- The elbow of a wafer-handling arm has two of these upright pins. Each is the axle for an inner arm and, above it, a forearm.
- Heights count from the underside of the inner arm.
- Below: a link plate 10 mm thick, its top at −1 mm, with an 8 mm hole. The pin must sit fast in it, and nothing may stand out underneath.
- Inner arm: eye from 0 to 22 mm, with a bearing at each face.
- A loose 9 mm spacer ring follows, then the forearm's eye from 31 to 53 mm, again with a bearing at each face.
- All four bearings are 10 x 19 x 5; their inner rings measure 12.9 mm outside.
- A vented M5 x 6 screw with an 11.8 mm flange holds the stack from above.
- Load: payload and outer arm tilt the forearms with 4 N m in all.
- Runs in vacuum, where plating and paint are not allowed.
- 24 a year.

Four bearings on one axle call for a single true journal, so I turn the pin from 304 bar and grind it. 304 needs no plating against rust, which vacuum would forbid.

The journal is 10.01 mm in diameter, a light press in the inner rings. It is 53 mm long and ends level with the top bearing, so the screw tightens on the pin's end, and its flange laps over the ring to keep it on. The M5 thread is 7.5 mm deep for a 6 mm screw.

Below the journal a collar 1 mm thick sets the gap between link plate and arm. At 12.5 mm it touches only the inner ring; a much wider one would rub on the outer ring.

The 8.02 mm shank is pressed into the plate's 8 mm hole and ends flush with its underside.

Between the two eyes the pin bends. If one pin takes the whole 4 N m, that makes 4,000 / 98 = 41 MPa, which 304 carries easily.

The part in OpenSCAD (millimetres):

```openscad
// Elbow pin.

$fn = 96;

eps = 0.01;

COARSE_5 = 0.8;  // pitch of the M5 thread
BEARING_FIT = 0.01;
DOWEL_FIT = 0.02;
DRILL_POINT = tan(20) / 2;

BORE_6800 = 10;
JOURNAL_6800 = BORE_6800 + BEARING_FIT;  // k5 to m5

TURNTABLE_V = 37;
TURNTABLE_T = 10;
EYE_H = 22;
PLAY = 1;
PIN_SHANK = 8;
ELBOW_GEAR_T = 8;
ARM_V = TURNTABLE_V + TURNTABLE_T + PLAY;
FOREARM_V = ARM_V + EYE_H + ELBOW_GEAR_T + PLAY;

// A blind thread, down from the origin. Its core hole runs on for two pitches.
module tap(d, pitch, depth) {
    core = d - pitch;
    end = depth + 2 * pitch;
    rotate_extrude()
        polygon([
            [0, eps],
            [d / 2, eps],
            [d / 2, -depth],
            [core / 2, -depth],
            [core / 2, -end],
            [0, -end - DRILL_POINT * core]
        ]);
}

module arm_pin(length) {
    shank = (PIN_SHANK + DOWEL_FIT) / 2;
    r = JOURNAL_6800 / 2;
    chamfer = 0.4;
    difference() {
        rotate_extrude()
            polygon([
                [0, -11],
                [shank - 0.4, -11],
                [shank, -10],
                [shank, -PLAY],
                [6.25, -PLAY],
                [6.25, 0],
                [r, 0],
                [r, length - chamfer],
                [r - chamfer, length],
                [0, length]
            ]);
        translate([0, 0, length])
            tap(5, COARSE_5, 7.5);
    }
}

module elbow_pin() {
    arm_pin(FOREARM_V - ARM_V + EYE_H);
}

elbow_pin();
```
